Close the front end of a finger's motor tube, 10 mm in bore and 11.6 mm outside, but squared on the palm side to 10.8 mm wide and 5.9 mm from its axis, and back up the joint bush that crosses it. Measured from the tube's front face, the motor ends 7.8 mm inside, give or take 0.5 mm, and its terminals stand 1.6 mm proud within a 7 mm circle. Their two leads turn out through a 2.5 mm wide slot on the palm side. The 4 mm bush crosses 3.2 mm inside the face, 1.5 mm to the palm side of the tube's axis, and may carry 530 N. The next finger link swings around the bush and leaves a radius of 11.5 mm free. The end is exposed to clothes and rain, and the motor must remain changeable. 400 a year.

The tube's wall is only 0.8 mm, so the bush needs solid metal between its sides. The cap is a plug turned from 7075 aluminium, then cross-drilled, slotted and hard anodised.

Its 9.96 mm spigot slides 7.3 mm into the tube and stops 0.5 mm short of the motor's normal place. The bush passes through about 9.5 mm of it, so 530 N gives 530 / (4 × 9.5) = 14 MPa. The same bush pins the cap, which therefore needs no screw or glue and comes out when the bush is drifted out.

A recess 8 mm across and 1.8 mm deep takes the terminals. At 1.6 mm they would just reach its floor with the motor at its foremost place. There only the anodising would keep them from a short through the cap, and it can rub through. The further 0.2 mm, less 0.06 mm of polyimide tape on the floor, keeps them 0.14 mm clear. That leaves 0.3 mm of metal between floor and bush; even if the bush pressed only on the 1 mm rim at both sides, 530 / (4 × 2) = 66 MPa is little for 7075. A 2.5 mm notch lets the leads out to the slot. Rain could enter there, so the slot is filled round the leads with neutral-cure silicone, and a smear of it is laid under the head. Both are cut away to change the motor. Outside, a 12 mm head, 3.6 mm thick, covers the tube's round edge. Its rim has a 2.5 mm radius, so cloth doesn't catch there. The tube's two square corners on the palm side stand 2 mm outside the head, and their edges must be rounded to 0.5 mm.

The part in CadQuery (millimetres):

```python
"""End cap. Its axis is z, with the tube's front face at z = 53.2 and the motor below it; x points to the palm."""

import cadquery as cq

MODULE = 0.5
TEETH = 24
WORM_D = 6
PITCH_R = MODULE * TEETH / 2
DRIVE_Z = PITCH_R + WORM_D / 2
THRUST, THRUST_X = (4, 9, 4), 5  # thrust ball bearing F4-9M: bore, outside, height
RETAINER_L = 2.8
SETTING = 0.5
RETAINER_X = THRUST_X + THRUST[2]
MOTOR_D, GEARBOX_L, MOTOR_L, TERMINALS_L, SLIP = 10, 16.6, 17, 1.6, 0.04
MOTOR_X = RETAINER_X + RETAINER_L
MOTOR_END = MOTOR_X + GEARBOX_L + MOTOR_L
TUBE_FRONT = 53.2
GROOVE_W = 2.5
MIDDLE_AT = (50, 7.5)
BUSH_D = 4
CAP_D, CAP_H, CAP_EDGE, CAP_ROOM_D, CAP_ROOM_L = 12, 3.6, 2.5, 8, TERMINALS_L + 0.2  # polyimide tape lies on the room's floor
CAP_X = MOTOR_END + SETTING


spigot, top = (MOTOR_D - SLIP) / 2, TUBE_FRONT + CAP_H
part = (
    cq.Workplane("XZ")
    .moveTo(0, CAP_X + CAP_ROOM_L)
    .lineTo(CAP_ROOM_D / 2, CAP_X + CAP_ROOM_L)
    .lineTo(CAP_ROOM_D / 2, CAP_X)
    .lineTo(spigot - 0.3, CAP_X)
    .lineTo(spigot, CAP_X + 0.3)
    .lineTo(spigot, TUBE_FRONT)
    .lineTo(CAP_D / 2, TUBE_FRONT)
    .lineTo(CAP_D / 2, top - CAP_EDGE)
    .tangentArcPoint((CAP_D / 2 - CAP_EDGE, top), relative=False)
    .lineTo(0, top)
    .close()
    .revolve(360, (0, 0, 0), (0, 1, 0))
)
bush = (
    cq.Workplane("XZ", origin=(DRIVE_Z - MIDDLE_AT[1], 0, MIDDLE_AT[0]))
    .circle(BUSH_D / 2)
    .extrude(10, both=True)
)
groove = cq.Workplane("XY", origin=(spigot, 0, CAP_X)).box(4, GROOVE_W, CAP_ROOM_L, centered=(True, True, False))

result = part.cut(bush).cut(groove)
```
